- The hinge at the foot of a lift lever. It passes through a stack whose bores are all 25 mm.
- From the outer face of the first tie bar: tie bar 0 to 15 mm, lever plate 19.5 to 31.5, cylinder eye 32.5 to 52.5 (on two of the four pins), lever plate 53.5 to 65.5, tie bar 70 to 85, guide roller 86.5 to 98.5, then a 1.2 mm shim.
- Worst load: the cylinder pushes 39 kN at its eye. Half goes to the lever plates and half to the tie bars.
- A frame wall passes 6.5 mm from the first tie bar's face.
- The roller must come off for service, from its own side.
- Production: 48 a year.

Seen from the eye's centre, the lever plates are 17 mm away and the tie bars 35 mm. With 39 kN spread over the 20 mm eye, the bending moment is 9.7 × 17 + 9.7 × 35 − 19.5 × 5 = about 410 N m. In a 25 mm pin that gives 268 MPa. S355 would leave little margin, so the pin is 42CrMo4, turned from bar.

The shank is 24.96 mm, a running fit in the bushes. The head is 32 mm across but only 3 mm thick, because the frame wall passes so close. At the other end a 23.9 mm groove takes a standard circlip. It starts 100.2 mm from the head, just past the shim, so the roller comes off once the clip is out. Small chamfers at the tip help it through the stack.

The model, in CadQuery:

```python
"""Foot pin."""

import cadquery as cq

PLATE_T = 12
PIN_D = 25
FORK_GAP = 22
FORK_HALF = FORK_GAP / 2 + PLATE_T
TIE_T = 15
SHIM_T = 1.2
TIE_X = FORK_HALF + 4.5 + TIE_T / 2
GUIDE_X = TIE_X + (TIE_T + PLATE_T) / 2 + 1.5
FOOT_GRIP = TIE_X + GUIDE_X + (TIE_T + PLATE_T) / 2 + SHIM_T + 0.5
CLIP_GROOVE = 23.9


def turned(profile):
    """A solid of revolution about z, from its (radius, z) corners."""
    return cq.Workplane("XZ").polyline(profile).close().revolve(360, (0, 0), (0, 1))


def pin_profile(grip):
    """The head bears on z = 0; the groove is for a circlip DIN 471."""
    r, groove, end = PIN_D / 2 - 0.02, CLIP_GROOVE / 2, -grip - 3.5
    return [(0, end), (r - 0.5, end), (r, end + 0.5), (r, -grip - 1.3), (groove, -grip - 1.3), (groove, -grip), (r, -grip), (r, 0), (16, 0), (16, 2.5), (15.5, 3), (0, 3)]


result = turned(pin_profile(FOOT_GRIP))
```
